A trim ring for the camera opening in a toy drone's nose. It closes the gap round the lens and keeps flat objects off the glass.

Datum: the seat in the nose, on the lens axis; forward is out of the craft.

- Seat: a recess 10.9 mm across and 0.4 mm deep in an ABS shell, with an 8.6 mm hole through the 1.4 mm wall behind it.
- Lens barrel: 6.2 mm across, its front 0.5 mm forward of the seat, the glass bulging to 1.2 mm. It stands on another part and can shift 0.2 mm sideways and, by the play of that part's screws, 0.15 mm fore and aft.
- Camera body: 3.4 mm behind the seat, in a holder that begins 2.3 mm behind it.
- Fitted from the front, once the craft's body is closed.
- Quantity: 200,000 a year.

Since the craft is already closed, the ring can only be pushed in from outside and glued. ABS bonds well to the ABS shell.

A spigot of 8.5 mm centres it in the 8.6 mm hole. It is 2 mm long, so it passes through the wall and still ends 0.3 mm short of the camera's holder. The 10.5 mm flange covers the hole's edge and gives a 1 mm wide ring for glue.

The bore is 6.6 mm, which leaves the barrel its 0.2 mm of play all round and the spigot a wall of 0.95 mm. The rim stands 1.6 mm forward, 0.4 mm beyond the glass. When the lens shifts 0.15 mm forward, its glass reaches 1.35 mm: a rim of 1.3 mm would end 0.05 mm behind it, and a flat object would touch the glass first. The rim of 1.6 mm still leaves 0.25 mm for how the camera sits. The rim's edges are rounded by 0.4 mm. The piece is moulded, and a gate at the spigot's end leaves its mark out of sight.

The part in build123d (millimetres):

```python
"""Lens bezel. Its axis is z, and it seats on z = 0."""

from build123d import *

LENS_D = 6.2
BEZEL_D = 10.5
BEZEL_H = 1.6  # the glass reaches 1.35 when the lens shifts forward
SPIGOT_D, SPIGOT_L, NOSE_PLAY = 8.5, 2, 0.2  # the play is the lens barrel's, to each side in the bore

r, bore, top = BEZEL_D / 2, LENS_D / 2 + NOSE_PLAY, BEZEL_H
with BuildPart() as bezel:
    with BuildSketch(Plane.XZ) as section:
        Polygon((bore, -SPIGOT_L + 0.3), (bore + 0.2, -SPIGOT_L), (SPIGOT_D / 2 - 0.3, -SPIGOT_L), (SPIGOT_D / 2 - 0.03, -SPIGOT_L + 0.5), (SPIGOT_D / 2, 0), (r, 0), (r - 0.02, top), (r - 1.1, top), (r - 1.3, top - 0.4), (bore, top - 0.5), align=None)
        fillet(section.vertices().group_by(Axis.Y)[-1], 0.4)
    revolve(axis=Axis.Z)

result = bezel.part
```
